- Drives a tool changer's turret and lift lever: one turn, 1.86 s, per change.
- Datum: camshaft axis and cam's mid-plane; x toward the turret, y along its axis, z away from the lever. Turns anticlockwise seen from +z.
- Shaft 36, key 10 × 8; hub space z ±26.
- Turret: axis x 160, body 70 across; six 20 mm rollers at y 0, 35 to 47 from its axis, two straddling the x axis at rest. No play in dwells.
- Turret angle: +60° over cam 10–58°, +180° over 122–240°, −60° over 302–350°; plus moves the meshing rollers toward −z.
- Lever: pivot x −50, y 100; 20 mm roller on a 74 mm arm, z −27 to −15. Moves from (11.3, 58.5) to (23.9, 96.3) over 68–144°, back over 222–290°.
- 1.5 kN per roller, in oil.
- Room: radius 131, at mid-plane 125.
- Hardened, we grind only round and flat surfaces.
- 300 yearly.

Two motions must keep their order, so I cut both into one disc, 260 mm across and 52 thick. Tracks in the rim guide the turret's rollers. A closed groove in the face drives the lever both ways, without a spring.

Hardened tracks cannot be ground here. I mill 31CrMoV9 to size on five axes, nitride it, which distorts little, and polish the flanks. Tracks and groove are 20.06 mm wide, 0.03 mm of play on each flank.

In the dwells that play has to go. The tracks are cut for a shaft spacing of 160.06 mm but run at 160. Two rollers then stand 30° either side of a rib, and 0.06 × sin 30° = 0.03 mm closes the gap at each.

The rim is hollowed to 36 mm from the turret's axis and clears its body by 1 mm. Track floors lie 1.5 mm beyond the rollers. The groove is 13 mm deep for 11 mm of roller.

All moves follow a modified sine, whose acceleration starts and ends at zero.

CAD program (CadQuery, mm):

```python
"""Cam. Globoidal tracks in the rim swing the arm, and the groove in the face lifts it."""

import math
import cadquery as cq

CAM_X = -160
CAM_Y = 165
CAM_R, CAM_W, THROAT, HUB_BORE, TRACK_FLOOR, GROOVE_DEEP = 130, 52, 36, 36, 48.5, 13
ROLLER_D = 20
TRACK_PLAY = 0.03
GROOVE_PLAY = 0.03
RIB_SET = 2 * TRACK_PLAY  # the cam runs this much nearer to the turret than it is cut, so two rollers pinch the rib between them
GRIP_SWING = 60
LEVER_SWING = 31.2
SWINGS = [(10, 58, GRIP_SWING), (122, 240, 180), (302, 350, -GRIP_SWING)]  # cam angle from, to; degrees of the arm
LIFTS = [(68, 144, LEVER_SWING), (222, 290, -LEVER_SWING)]
PIVOT = (CAM_X - 50, CAM_Y + 100)
LEVER_ROLLER = cq.Vector(74 * math.cos(math.radians(-18.5)), 74 * math.sin(math.radians(-18.5)))
CAM_KEY = (10, 8, 45)
KEY_DEEP, KEY_CORNER = HUB_BORE / 2 + 3.3, 0.3


def turned(v, angle):
    """The vector turned about Z, in degrees."""
    c, s = math.cos(math.radians(angle)), math.sin(math.radians(angle))
    return cq.Vector(v.x * c - v.y * s, v.x * s + v.y * c, v.z)


def modified_sine(t):
    t = min(max(t, 0), 1)
    if t > 0.5:
        return 1 - modified_sine(1 - t)
    wave = math.sin(4 * math.pi * t) / 4 if t < 1 / 8 else 9 / 4 * math.sin((4 * t + 1) * math.pi / 3) - 2
    return (math.pi * t - wave) / (4 + math.pi)


def travel(moves, angle):
    """How far the follower has gone at this angle of the cam."""
    turns, angle = divmod(angle, 360)
    return sum(by * (turns + modified_sine((angle - start) / (end - start))) for start, end, by in moves)


def rim_point(angle, home, r, side):
    """A point on the flank of a globoidal track, r from the turret's axis; home: where its roller stands at rest."""
    def centre(a, r):
        swing = math.radians(home - travel(SWINGS, a))
        return turned(cq.Vector(RIB_SET - CAM_X - r * math.cos(swing), 0, r * math.sin(swing)), -a)

    across = (centre(angle, r + 1) - centre(angle, r)).cross(centre(angle + 0.01, r) - centre(angle - 0.01, r)).normalized()
    return centre(angle, r) + across * (side * (ROLLER_D / 2 + TRACK_PLAY))


def rim_track(home):
    near = [a for a in range(-240, 240, 2) if abs(home - travel(SWINGS, a)) < 76]
    radii = (THROAT - 4, (THROAT - 4 + TRACK_FLOOR) / 2, TRACK_FLOOR)
    flanks = [
        [cq.Edge.makeSpline([rim_point(a, home, r, side) for r in radii], parameters=radii) for side in (1, -1)]
        for a in range(near[0], near[-1] + 1, 2)
    ]
    walls = cq.Solid.makeLoft([
        cq.Wire.assembleEdges([
            left,
            cq.Edge.makeLine(left.endPoint(), right.endPoint()),
            right,
            cq.Edge.makeLine(right.startPoint(), left.startPoint()),
        ])
        for left, right in flanks
    ])
    ends = [cq.Face.makeRuledSurface(*flanks[k]) for k in (0, -1)]
    return cq.Solid.makeSolid(cq.Shell.makeShell([*walls.Faces(), *ends])).fix()


def groove_point(angle, side):
    """A point on the outer (1) or inner (-1) flank of the face groove."""
    def centre(a):
        roller = turned(LEVER_ROLLER, travel(LIFTS, a) - LEVER_SWING / 2)
        return turned(cq.Vector(PIVOT) - cq.Vector(CAM_X, CAM_Y) + roller, -a)

    across = turned((centre(angle + 0.01) - centre(angle - 0.01)).normalized(), 90)
    return centre(angle) + across * (side * (ROLLER_D / 2 + GROOVE_PLAY))


keyway = (
    cq.Workplane("XY")
    .box(KEY_DEEP, CAM_KEY[0], CAM_W, centered=(False, True, True))
    .edges("|Z and >X")
    .fillet(KEY_CORNER)
)

groove = (
    cq.Workplane("XY", origin=(0, 0, -CAM_W / 2))
    .spline([groove_point(a, 1) for a in range(0, 360, 2)], periodic=True, makeWire=True)
    .spline([groove_point(a, -1) for a in range(0, 360, 2)], periodic=True, makeWire=True)
    .extrude(GROOVE_DEEP)
)

cam = (
    cq.Workplane("XY")
    .cylinder(CAM_W, CAM_R)
    .faces(">Z")
    .workplane()
    .hole(HUB_BORE)
    .edges(cq.selectors.RadiusNthSelector(0))
    .chamfer(0.5)
    .cut(cq.Workplane(obj=cq.Solid.makeTorus(-CAM_X, THROAT)))
    .cut(keyway)
    .cut(groove)
)
for home in (-30, 30, 90):
    cam = cam.cut(cq.Workplane(obj=rim_track(home)))

result = cam
```
